80,000 wheels a year, four to a car, for a solar toy racer that weighs 0.65 N.

Datum: outer face of the car's side rail. A plain 2 mm steel axle sticks out 10 mm from it, with a 0.3 mm chamfer at its end. The wheel sits fast on that axle and covers its end. Its hub runs against the rail round a 2.3 mm hole, with a gap of 0.5 mm when the axle is centred. The flat wood there has a radius of 4.7 mm. Rolling diameter is 34 mm; the piece may reach 22 mm out from the rail.

A child presses it on with less than 90 N. It passes 2.1 mN·m, and must take 15 N sideways at the rim. It should look like a racing tyre on a spoked rim. Sun and smooth floors. Any tool made for it must open in one straight line.

The side load decides the inside: 15 N at 17 mm is 255 N·mm, to be led from the rim into a thin axle. The wheel is a PP cup, open toward the car, with a 1 mm gusset behind each of its six spokes. The gussets run 9 mm down the hub and overlap the axle by about 4 mm.

The blind bore is 9.5 mm deep, and its floor stops on the axle, which sets the gap at the rail. Only 1.5 mm of it is tight on the axle, at 1.95 mm. The rest is a guide from 2.02 mm upward, which keeps the push near 60 N by estimate.

PP is tough and stretches 2.6% at the land. Plain PP turns brittle in the sun, so it is coloured with carbon black, which shields it. Injection moulding also gives the tread and spokes at no extra work. The tyre wall is about 1.2 mm at the open rim and between the lugs, and up to 2.7 mm under the ribbed band. The mould parts at the inner edge of the ribbed band, so it needs no slides.

CAD program (CadQuery, mm):

```python
"""Wheel. A cup, open toward the car. z = 0 is its open rim, 4 mm out from the rail's outer face when the axle is centred,
and z points away from the car. It parts in the mould at the inner edge of the ribbed band."""

import math
import cadquery as cq

PLY = 2.5  # nominal thickness of the side rail, for which the mould is cut
WIDTH = 95
AXLE_LEN = 80
AXLE_CHAMFER = 0.3
PRESS_BORE = 1.95
LAND = 1.5
GUIDE_BORE, BORE_DRAFT = 2.02, 0.5  # next to the land, and the angle at which it opens toward its mouth
END_PLAY = 1
WHEEL_R, WHEEL_W = 17, 13.5
WHEEL_X = WIDTH / 2 - WHEEL_W
BAND_Z0, BAND_Z1, BAND_ROOT_R = 3.8, 7, 16.7
BAND_RIBS, BAND_GROOVE = 90, 0.5
RIM_R, PAD_H, PAD_W = 16.2, 0.35, 2.4
CARCASS_R, CARCASS_Z, SHOULDER_R, SIDEWALL_Z = 15.5, 10.8, 14.6, 12.3
LUGS, LUG_R, LUG_END, LUG_W, LUG_FOOT_R = 18, 16.6, 13, 2.4, 13.8
LUG_FLARE, CORNER_R = 0.9, 0.8
FACE_R, WINDOW_R0, WINDOW_R1, SPOKES, SPOKE_W = 12.5, 5.2, 10.6, 6, 2.3
DIMPLE_D, DIMPLE_R, NUT_R, BUTTON_D, DIMPLE_DEPTH = 1.4, 3.6, 2.3, 2.4, 0.6
SPOKE_DEPTH, TYRE_WALL = 2.8, 1.2
GUSSET_T, GUSSET_H, GUSSET_R = 1, 9, 9.5  # one behind each spoke, from the hub
HUB_D, HUB_FILLET, DRAFT = 4.2, 0.6, 0.1
DECK_W = 55


def turned(points, fillets=()):
    """Revolves an (r, z) outline about z, with the given (corner, radius) fillets."""
    section = cq.Sketch().polygon(points + points[:1])
    for corner, radius in fillets:
        section.vertices(cq.selectors.NearestToPointSelector(corner)).fillet(radius).reset()
    return cq.Workplane("XZ").placeSketch(section).revolve(360, (0, 0, 0), (0, 1, 0))


def press_bore(length, land):
    """The bore for a 2 mm shaft, from z = 0 down: the tight land, a ramp, the guide and its lead-in."""
    tight, guide = PRESS_BORE / 2, GUIDE_BORE / 2
    guide_top, guide_foot = -land - AXLE_CHAMFER, AXLE_CHAMFER - length
    mouth = guide + (guide_top - guide_foot) * math.tan(math.radians(BORE_DRAFT))
    return turned([(0, 0), (0, -length), (mouth + AXLE_CHAMFER, -length), (mouth, guide_foot), (guide, guide_top),
                   (tight, -land), (tight, 0)])


def tread_lug():
    """One shoulder lug: it flares into the ribbed band and wraps round the side wall."""
    half, sunk = LUG_W / 2, TYRE_WALL / 2
    root, past = BAND_Z1 - sunk, LUG_END + sunk
    crest = (LUG_R - 2 * DRAFT, LUG_END)
    ring = turned([(CARCASS_R - sunk, root), (LUG_R, root), crest, (LUG_FOOT_R, LUG_END),
                   (LUG_FOOT_R - 2 * DRAFT, SIDEWALL_Z - sunk), (CARCASS_R - sunk, CARCASS_Z - sunk)],
                  [(crest, CORNER_R)])
    outline = (
        cq.Workplane("YZ")
        .polyline([(0, root), (half + LUG_FLARE, root), (half + DRAFT, BAND_Z1 + sunk), (half - DRAFT, past),
                   (0, past)])
        .mirrorY()
        .extrude(WHEEL_R)
    )
    return ring.intersect(outline)


def hub_gusset():
    """Leads a side load from a spoke to where the axle lies in the hub."""
    root, top = HUB_D / 2 - HUB_FILLET, WHEEL_W - SPOKE_DEPTH + DRAFT
    return (
        cq.Workplane("XY", origin=(root, 0, top))
        .rect(GUSSET_R - root, GUSSET_T + 2 * DRAFT, centered=(False, True))
        .workplane(offset=-GUSSET_H)
        .rect(2 * HUB_FILLET, GUSSET_T - DRAFT, centered=(False, True))
        .loft(ruled=True)
    )


def spoke_windows():
    windows = cq.Sketch().circle(WINDOW_R1).circle(WINDOW_R0, mode="s")
    for i in range(SPOKES // 2):
        windows.rect(2 * FACE_R, SPOKE_W, angle=i * 360 / SPOKES, mode="s")
    return windows.vertices().fillet(CORNER_R).reset()


def around(part, count):
    """Copies of a part, evenly spaced about z."""
    return cq.Workplane("XY").polarArray(0, 0, 360, count).eachpoint(lambda loc: part.val().moved(loc))


inside = WHEEL_W - SPOKE_DEPTH
rim_in, carcass_in = RIM_R - TYRE_WALL, CARCASS_R - TYRE_WALL
hub_end = DECK_W / 2 + PLY + END_PLAY / 2 - WHEEL_X  # the hub bears on the rail
axle_end = AXLE_LEN / 2 - WHEEL_X  # the axle stops on the floor of the bore
hub_root, cup_corner, shoulder = (HUB_D / 2, inside), (carcass_in - DRAFT, inside), (SHOULDER_R - DRAFT, SIDEWALL_Z)

hub = [(0, hub_end), (HUB_D / 2 - 2 * DRAFT, hub_end), hub_root]
cup = [cup_corner, (carcass_in, BAND_Z1 - 1), (rim_in - DRAFT, BAND_Z0), (rim_in, 0)]
tyre = [(RIM_R, 0), (RIM_R + DRAFT, BAND_Z0), (CARCASS_R, BAND_Z1), (CARCASS_R - DRAFT, CARCASS_Z),
        (SHOULDER_R, CARCASS_Z + 0.3), shoulder]
face = [(FACE_R + 2 * DRAFT, SIDEWALL_Z), (FACE_R, WHEEL_W), (0, WHEEL_W)]
wheel = turned(hub + cup + tyre + face,
               [(hub_root, HUB_FILLET), (cup_corner, 2 * CORNER_R), (shoulder, CORNER_R)])
wheel = wheel.cut(press_bore(axle_end - hub_end, AXLE_CHAMFER + LAND).translate((0, 0, axle_end)))

# finely ribbed running band
band_plane = cq.Workplane("XY", origin=(0, 0, BAND_Z0))
grooves = (
    band_plane.polarArray(WHEEL_R, 180 / BAND_RIBS, 360, BAND_RIBS)
    .rect(2 * (WHEEL_R - BAND_ROOT_R), BAND_GROOVE)
    .extrude(BAND_Z1 - BAND_Z0)
)
band = (
    cq.Workplane("XY", origin=(0, 0, BAND_Z0))
    .circle(WHEEL_R)
    .circle(rim_in + 0.2)
    .extrude(BAND_Z1 - BAND_Z0)
    .cut(grooves)
)
wheel = wheel.union(band)

# shoulder lugs, and between them the flat pads of the inner band
wheel = wheel.union(around(tread_lug(), LUGS))
pads = (
    cq.Workplane("XY", origin=(0, 0, BAND_Z0))
    .polarArray(RIM_R, 180 / LUGS, 360, LUGS)
    .rect(2 * PAD_H, PAD_W)
    .extrude(-BAND_Z0, taper=1)
)
wheel = wheel.union(pads)

wheel = wheel.cut(
    cq.Workplane("XY", origin=(0, 0, WHEEL_W)).placeSketch(spoke_windows()).extrude(-SPOKE_DEPTH)
)
wheel = wheel.union(around(hub_gusset(), SPOKES))
wheel = wheel.cut(
    cq.Workplane("XY", origin=(0, 0, WHEEL_W))
    .polygon(SPOKES, 2 * NUT_R)
    .circle(BUTTON_D / 2)
    .polarArray(DIMPLE_R, 180 / SPOKES, 360, SPOKES)
    .circle(DIMPLE_D / 2)
    .extrude(-DIMPLE_DEPTH)
)

result = wheel
```
